A bought chuck has to be mounted on the hollow spindle of a welding positioner, and its own back doesn't fit the spindle. Design the adapter; 150 a year. Zero is the spindle's front face, forward positive.

Spindle: head 74.94 mm across, bore 42 mm, six M6 threads 13 mm deep on a 60 mm circle. A 5 mm dowel stands 7 mm proud on that circle, 30° from a screw.

Chuck: 160 mm across, bore 45 mm, rear recess 130 H7 x 5 mm. Three M8 threads, 16 mm deep, lie on a 142 mm circle, the first at 45°.

A fixed housing with a shaft seal, 110 mm across, ends at -7 mm. The front of its 150 mm flange lies at -29 mm. Spatter should not reach the seal.

The joint carries 54 N m of torque, a 70 N m bending moment and 200 A of welding current. Pipe passes through the middle.

Chuck and spindle must run true to each other, so the adapter is a turned disc with a register on each side. C45 gives firm seats that survive chuck changes. The seats are left unpainted for the current.

At the back, a 75 mm recess, 5 mm deep, fits over the spindle's head. In front, a spigot of 129.97 mm enters the chuck's recess. It is 4.5 mm high, so the chuck seats on the outer face and not on the spigot.

The disc is 160 mm across and 12 mm thick. It covers the seal and ends 2 mm from the housing.

Six sunk M6 screws hold it, with 5 mm of steel under their heads. At 5 kN each, friction carries 6 x 5,000 x 0.15 x 0.03 = 135 N m, against 54. If they loosen, the dowel takes 1.8 kN. Three 9 mm holes pass the chuck's M8 bolts from behind, and a 45 mm bore clears the pipe. The bolts' heads, 5.3 mm high, turn 8.5 mm outside the housing. The flange leaves 24 mm behind the disc, so M8 x 25 bolts go in before the flange stands behind them; they still unscrew from the chuck in place.

The part in CadQuery (millimetres):

```python
"""Chuck plate. z = 0 is its back, 5 mm behind the spindle's front face; z points forward, to the chuck.

SPINDLE_FACE and TABLE_Z are counted from a plane further back; only their difference matters here.
"""

import math
import cadquery as cq

CLEAR = {3: 3.4, 4: 4.5, 5: 5.5, 6: 6.6, 8: 9.0, 10: 11.0, 12: 13.5}
COUNTERBORE = {5: (9.5, 5.5), 6: (11.0, 6.5)}  # across, deep
LEAD_IN = 0.5
DOWEL_SLIP = 5.02
SEAL = (75, 100, 10)
SPINDLE_FACE = 165
SPINDLE_HEAD_D = SEAL[0]
SPINDLE_PCD = 60
SLIP = 0.03
TABLE_Z, TABLE_T, TABLE_SPIGOT = 160, 12, 4.5  # chuck plate; it shields the front seal from spatter
TABLE_DOWEL = 30  # degrees from the first screw
CHUCK_D = 160
CHUCK_BORE = 45
RECESS_D = 130
CHUCK_PCD = 142


def polar(radius, angle):
    return radius * math.cos(math.radians(angle)), radius * math.sin(math.radians(angle))


def circle_of(pcd, count, start=0):
    return [polar(pcd / 2, start + 360 * k / count) for k in range(count)]


def half_section(points):
    """The half section of a round piece, from (diameter, z) points."""
    return cq.Workplane("XZ").polyline([(d / 2, z) for d, z in points]).close()


SPINDLE_DOWEL = polar(SPINDLE_PCD / 2, TABLE_DOWEL)
CHUCK_BOLTS = circle_of(CHUCK_PCD, 3, 45)
TABLE_RECESS = SPINDLE_FACE - TABLE_Z
TABLE_FACE = TABLE_T + TABLE_SPIGOT
TABLE_FRONT = [(CHUCK_D, TABLE_T - LEAD_IN), (CHUCK_D - 1, TABLE_T), (RECESS_D - SLIP, TABLE_T), (RECESS_D - SLIP, TABLE_FACE - LEAD_IN), (RECESS_D - 1, TABLE_FACE)]
TABLE_BORE = [(CHUCK_BORE, TABLE_RECESS + LEAD_IN), (CHUCK_BORE + 1, TABLE_RECESS), (SPINDLE_HEAD_D, TABLE_RECESS), (SPINDLE_HEAD_D, LEAD_IN), (SPINDLE_HEAD_D + 1, 0)]

plate = (
    half_section([(CHUCK_D - 2, 0), (CHUCK_D, 1), *TABLE_FRONT, (CHUCK_BORE, TABLE_FACE), *TABLE_BORE])
    .revolve(360, (0, 0), (0, 1))
    .faces(">Z")
    .workplane(origin=(0, 0, 0))
    .pushPoints(circle_of(SPINDLE_PCD, 6))
    .cboreHole(CLEAR[6], *COUNTERBORE[6])
    .pushPoints(CHUCK_BOLTS)
    .hole(CLEAR[8])
    .pushPoints([SPINDLE_DOWEL])
    .hole(DOWEL_SLIP)
)

result = plate
```
